A latch pawl of soft 304 stainless, 2 mm thick, with a 4 mm eye, rocks about 10° on this pin while the latch is unloaded, and carries 270 N when a line sensor hangs in strong wind. Counting up from the floor on which the pawl lies, the pin stands in a reamed 4 mm hole 7 mm deep in a printed nylon block below, and in a reamed 4 mm hole in a 1.5 mm aluminium plate whose inner face is at 5.25 mm; the pawl must not rise more than half a millimetre, nothing may stand out beyond the plate, rain can reach the joint, and forty pins are needed a year.

The load sits between two supports about 9 mm apart, so the pin bends with 270 × 4.05 × 4.95 / 9 = 601 N·mm. A 3.96 mm shank has 6.1 mm³, which gives 99 MPa. Six millimetres in the nylon spread its share, 149 N, to 6.2 MPa.

The pawl rocks on the pin without oil and in the wet, so I turn it from 420 stainless, harden it and grind the shank. Hardness keeps the shank from wearing. It does not by itself stop the soft pawl from galling on it, as 270 N press the eye with 270 / (2 × 3.96) = 34 MPa; but the pawl rocks only while that load is off, so little pressure is left to start it.

A 5.5 mm collar starts 2.4 mm above the floor and leaves the pawl 0.4 mm of play. It ends at 5.25 mm, against the plate, so the plate shuts the pin in and no clip is needed. The shank ends flush with the plate's outer face. Both ends have 0.3 mm chamfers to find their holes.

CAD program (CadQuery, mm):

```python
"""Pawl pin. z = 0 is the block's floor; the collar keeps the pawl down and bears on the aluminium plate, which is CHEEK thick."""

import cadquery as cq

CHEEK = 1.5
LEAD_IN = 0.3
FORK = 33
PIN_PLAY = 0.04
BLOCK_FLOOR = 11.25             # FORK / 2 less this is the height of the plate's inner face
PAWL_T = 2
PAWL_PLAY = 0.4
PAWL_PIN_D, PAWL_PIN_DEEP, PAWL_COLLAR = 4, 6, 5.5


shank, collar = (PAWL_PIN_D - PIN_PLAY) / 2, PAWL_T + PAWL_PLAY
pin = (
    cq.Workplane("XY", origin=(0, 0, -PAWL_PIN_DEEP))
    .circle(shank)
    .extrude(PAWL_PIN_DEEP + FORK / 2 - BLOCK_FLOOR + CHEEK)
    .edges("%CIRCLE")
    .chamfer(LEAD_IN)
)
pin = pin.union(
    cq.Workplane("XY", origin=(0, 0, collar))
    .circle(PAWL_COLLAR / 2)
    .extrude(FORK / 2 - BLOCK_FLOOR - collar)
)

result = pin
```
